This is the turning body of a camera head on a robot's mast. It pans endlessly round a fixed spigot and carries its own motor, which walks round a fixed gear.

Heights count from the underside of the gear's teeth, on the pan axis.
- Fixed gear: 39 mm across, from 0 to 7.
- Two bearings, 20 × 32 × 7, from 8 to 22.
- Slip ring on the axis, up to 37.
- Motor: 34 mm to the right of the axis, 26 mm across and 24 mm long, shaft down, front face at 19. It has a 10 mm pilot and two M2.5 threads, 8 mm to each side.
- Its pinion is 33 mm across, level with the gear. A set screw at 3.5 must be reached from the left, before the fixed gear goes in and stands in the key's way.
- A floor sheet and a lid are cut to your outline. The lid carries the camera.
- The camera's cable leaves to the left through an M10 gland.

The camera weighs about 1 kg, 100 mm above the bearings, and sees 3 g. Add some M3 threads for accessories. Rain-proof, 100 a year.

Gear and motor must keep their 34 mm spacing, so one block holds both the bearings and the motor. At 100 a year I mill it from 6061, from above and below, drill the side holes in a jig and anodise it.

The block is 46 × 100 × 47 mm. A 16 mm web divides it. The room below takes gear and pinion, with 1 mm beside the gear's teeth and 2.5 mm side walls. The room above takes motor and slip ring.

Both bearings press into one 14 mm deep seat from below, against a lip with a 28 mm hole. The camera's 3 N m over their 7 mm spacing loads each with about 430 N.

The motor sits 5 mm deep in the web, which leaves 11 mm under it for the pilot and the sunk screw heads, and 2 mm between motor and lid.

Four M3 threads in each end hold floor and lid. The left wall has the gland's hole and a 4 mm way to the set screw, which is plugged afterwards. Five more M3 threads serve accessories.

The part in build123d (millimetres):

```python
"""Pan housing. The underside of the gear's teeth, the brief's zero, lies at z = 346; left is +y."""

import math
from build123d import *

CUT = Mode.SUBTRACT
PITCH = {2.5: 0.45, 3: 0.5, 4: 0.7, 5: 0.8, 6: 1, 8: 1.25, 10: 1.5}  # ISO 261 coarse
CLEAR = {2.5: 2.9, 3: 3.4, 4: 4.5, 5: 5.5, 6: 6.6, 8: 9}  # ISO 273 medium
CAP_BORE = {2.5: 4.8, 3: 6.2, 4: 7.8, 5: 9.5, 6: 11, 8: 14}
LEAD_IN = 0.4
BEARINGS = {"6004": (20, 42, 12), "6204": (20, 47, 14), "6804": (20, 32, 7), "6905": (25, 42, 9), "6807": (35, 47, 7), "7000A": (10, 26, 8)}
K7 = -0.006
M7 = -0.012
SEAT = {size: outside + (K7 if size == "6807" else M7) for size, (_, outside, _) in BEARINGS.items()}


def grid(us, vs):
    return [(u, v) for u in us for v in vs]


def both(v):
    return (-v, v)


def rect(u0, v0, u1, v1, r=0):
    return [(u0, v0, r), (u1, v0, r), (u1, v1, r), (u0, v1, r)]


def turned(points, angle, shift=(0, 0)):
    c, s = math.cos(math.radians(angle)), math.sin(math.radians(angle))
    return [(shift[0] + p[0] * c - p[1] * s, shift[1] + p[0] * s + p[1] * c, *p[2:]) for p in points]


MOTOR_SCREWS = grid(both(8), [0])
MOTOR_PILOT = 10.1
PAN_TEETH = (37, 31)
PAN_GEAR_Z = (346, 353)
PAN_MOTOR_Z = 365
PAN_A = sum(PAN_TEETH) / 2
PAN_BOX, PAN_Z, PAN_WEB = rect(-23, -74, 23, 26, 3), (344, 391), (354, 370)
PAN_SCREWS = grid(both(18.5), (-69.5, 21.5))
PAN_GLAND = (0, 383)
PAN_SPARE_Z, PAN_SPARES = 362, [("+x", PAN_BOX[2][0], (-62, -32, -10)), ("+y", PAN_BOX[2][1], [14]), ("-y", PAN_BOX[0][1], [0])]
WAY = {sign + axis: Vector(*(k * (axis == a) for a in "xyz")) for sign, k in (("+", 1), ("-", -1)) for axis in "xyz"}
DOWN = (Align.CENTER, Align.CENTER, Align.MAX)


def point(face, level, p):
    return Vector({"x": (level, p[0], p[1]), "y": (p[0], level, p[1]), "z": (p[0], p[1], level)}[face[1]])


def on(face, level, points=((0, 0),)):
    """Places on a face, each with its z pointing out."""
    return [Plane(point(face, level, p), WAY["+y" if face[1] == "x" else "+x"], WAY[face]).location for p in points]


def at(face, level, p=(0, 0)):
    return on(face, level, [p])[0]


def path(face, level, corners, closed=True):
    """Lines from corner to corner, with a tangent arc at each corner that has a radius."""
    spots, turns = [point(face, level, c) for c in corners], []
    for k, (corner, p) in enumerate(zip(corners, spots)):
        if len(corner) < 3 or not corner[2]:
            turns.append([p])
            continue
        a, b, r = (spots[k - 1] - p).normalized(), (spots[(k + 1) % len(spots)] - p).normalized(), corner[2]
        half = math.acos(a.dot(b)) / 2
        turns.append([p + a * (r / math.tan(half)), p + (a + b).normalized() * (r / math.sin(half) - r), p + b * (r / math.tan(half))])
    edges = []
    for k, turn in enumerate(turns):
        if (k or closed) and (turn[0] - turns[k - 1][-1]).length > 1e-6:
            edges.append(Edge.make_line(turns[k - 1][-1], turn[0]))
        if len(turn) == 3:
            edges.append(Edge.make_three_point_arc(*turn))
    return Wire(edges)


def facing(face, wire):
    flat = Face(wire)
    return flat if flat.normal_at().dot(WAY[face]) > 0 else -flat


def sketch(face, level, corners):
    return facing(face, path(face, level, corners))


def holes(places, d, depth):
    with Locations(*places):
        Cylinder(d / 2, depth, align=DOWN, mode=CUT)


def tapped(places, m, depth):
    """Blind threads, with the core hole two pitches deeper."""
    holes(places, m, depth)
    holes(places, m - PITCH[m], depth + 2 * PITCH[m])


def counterbored(places, m, depth, sink):
    holes(places, CLEAR[m], depth)
    holes(places, CAP_BORE[m], sink)


def seats(places, d, depth):
    """Bored seats with a lead-in."""
    holes(places, d, depth)
    with Locations(*places):
        Cone(d / 2, d / 2 + LEAD_IN, LEAD_IN, align=DOWN, mode=CUT)


PAN_SPARE_PLACES = [at(face, level, (u, PAN_SPARE_Z)) for face, level, us in PAN_SPARES for u in us]

(z0, z1), (web0, web1), motor = PAN_Z, PAN_WEB, (0, -PAN_A)
with BuildPart() as housing:
    extrude(sketch("+z", z0, PAN_BOX), z1 - z0)
    extrude(sketch("+z", z0, rect(-20.5, -54, 20.5, 21, 19)), web0 - z0, mode=CUT)  # gear room
    extrude(sketch("+z", web1, rect(-20, -60, 20, 22, 14)), z1 - web1, mode=CUT)
    seats(on("-z", web0), SEAT["6804"], 14)
    holes(on("+z", web1), 28, web1 - web0)
    holes(on("+z", web1, [motor]), 27, web1 - PAN_MOTOR_Z)
    holes(on("-z", web0, [motor]), MOTOR_PILOT, web1 - web0)
    counterbored(on("-z", web0, turned(MOTOR_SCREWS, 0, motor)), 2.5, web1 - web0, 3)
    tapped(on("-z", z0, PAN_SCREWS) + on("+z", z1, PAN_SCREWS), 3, 7)
    holes(on("+y", PAN_BOX[2][1], [PAN_GLAND]), 10, 5)
    tapped(PAN_SPARE_PLACES, 3, 5)  # for accessories; screws keep them clean
    holes(on("+y", PAN_BOX[2][1], [(0, sum(PAN_GEAR_Z) / 2)]), 4, 6)  # plugged way to the pinion's set screw

result = housing.part
```
